The front cross member of a tracked mower ties the side frames together and carries the front feet of the roll frame. This is its middle piece, between two wings of 3 mm sheet.

In mm: x to the rear from the idlers' axis, y from the middle, z from the floor.
- The wings' inner edges, to be welded on, run through (-122, ±217, 328), (-134, ±219, 371), (-92, ±181, 402) and (-23, ±206, 402).
- The roll frame's feet stand at x = -56, y = ±175 on pads of 74 x 56 mm. In a roll-over each brings 1.5 kN.
- An oil cooler moves up and down behind it, and comes forward to x = -13.
- A flap's linkage works below, up to z = 323 in the middle.
- Branches and stones strike the front; 150 a year.

The wings' edges have three straight stretches, so one folded sheet can join them: a front face 45 mm high, a slope of 52 mm and a top 69 mm deep. I add a fourth face, a flange turned 30 mm down behind the top. Without it, the top's rear edge would be free and would bend under the roll frame's feet.

The flange's outer side lies at x = -20, which leaves 7 mm to the cooler at its closest. The underside stays open, and the lowest edge is at z = 328, so the flap's linkage has its room.

The material is S235, 3 mm thick like the wings that are welded to it, with 4 mm inside radii. The width changes from 438 mm at the brow to 363 mm at the front of the top and 412 mm at its back. The blank's ends are therefore zigzags, which a laser cuts as easily as straight ones. At 150 a year, three bends on a press brake need no tool of their own. The piece is powder-coated once it is welded.

CAD program (FreeCAD, mm):

```python
"""Nose."""

import math
import FreeCAD as App
import Part
from FreeCAD import Vector

Y = Vector(0, 1, 0)
Z = Vector(0, 0, 1)
BEND_R = 4  # inside radius
WELD_GAP = 0.4
CHASSIS_IN, CHASSIS_T = 440, 10
CHASSIS_OUT = CHASSIS_IN + CHASSIS_T
BEAM_T = 3
NOSE_BROW, NOSE_CHIN, NOSE_TOP, NOSE_BACK = (-134, -219, 371), (-122, 328), (-92, 402), -23  # inner faces
NOSE_END = [(13, 238), (5, 265), (171, 300), (176, 272)]


def side_view(spots, y):
    """Points of the side view, at y."""
    return [Vector(p[0], y, p[1]) for p in spots]


def across(point):
    """The same point on the other side of the machine."""
    return Vector(point.x, -point.y, point.z)


def fold(seam, t, radius):
    """A sheet folded across the machine. seam is its left edge on the inner faces, drawn to sharp corners;
    the thickness lies outward."""
    pairs = list(zip(seam, seam[1:]))
    runs = [Vector(b.x - a.x, 0, b.z - a.z) for a, b in pairs]
    angles = [u.getAngle(v) for u, v in zip(runs, runs[1:])]
    setback = [0] + [radius * math.tan(angle / 2) for angle in angles] + [0]
    normals = [run.cross(Y).normalize() for run in runs]

    trimmed, solids = [], []
    for k, (a, b) in enumerate(pairs):
        along = (b - a) * (1 / runs[k].Length)
        start, end = a + along * setback[k], b - along * setback[k + 1]
        trimmed.append((start, end))
        flat = Part.Face(Part.makePolygon([start, end, across(end), across(start), start]))
        solids.append(flat.extrude(normals[k] * t))

    for k, angle in enumerate(angles):
        end, onward = trimmed[k][1], trimmed[k + 1][0]
        # a bend is as wide as the narrower of its two flats
        half = min(abs(end.y), abs(onward.y))
        a, b = Vector(end.x, -half, end.z), Vector(end.x, half, end.z)
        thick = normals[k] * t
        section = Part.Face(Part.makePolygon([a, b, b + thick, a + thick, a]))
        solids.append(section.revolve(a - normals[k] * radius, Y, math.degrees(angle)))
    return solids[0].fuse(solids[1:], 1e-5).removeSplitter()


def meets(plane_points, x, z):
    """The point over (x, z) on the plane through three points."""
    a, b, c = plane_points
    normal = (b - a).cross(c - a)
    return Vector(x, a.y - (normal.x * (x - a.x) + normal.z * (z - a.z)) / normal.y, z)


def nose_corners():
    """The seam between the nose's middle and its left wing: chin, brow, front and back of the top."""
    brow, end = Vector(*NOSE_BROW), side_view(NOSE_END, WELD_GAP - CHASSIS_OUT)
    roof = (brow, end[1], end[2])
    return [meets((brow, end[0], end[1]), *NOSE_CHIN), brow, meets(roof, *NOSE_TOP), meets(roof, NOSE_BACK, NOSE_TOP[1])]


corners = nose_corners()
seam = corners + [corners[3] - Z * 30]

result = fold(seam, BEAM_T, BEND_R)
Part.show(result)
```
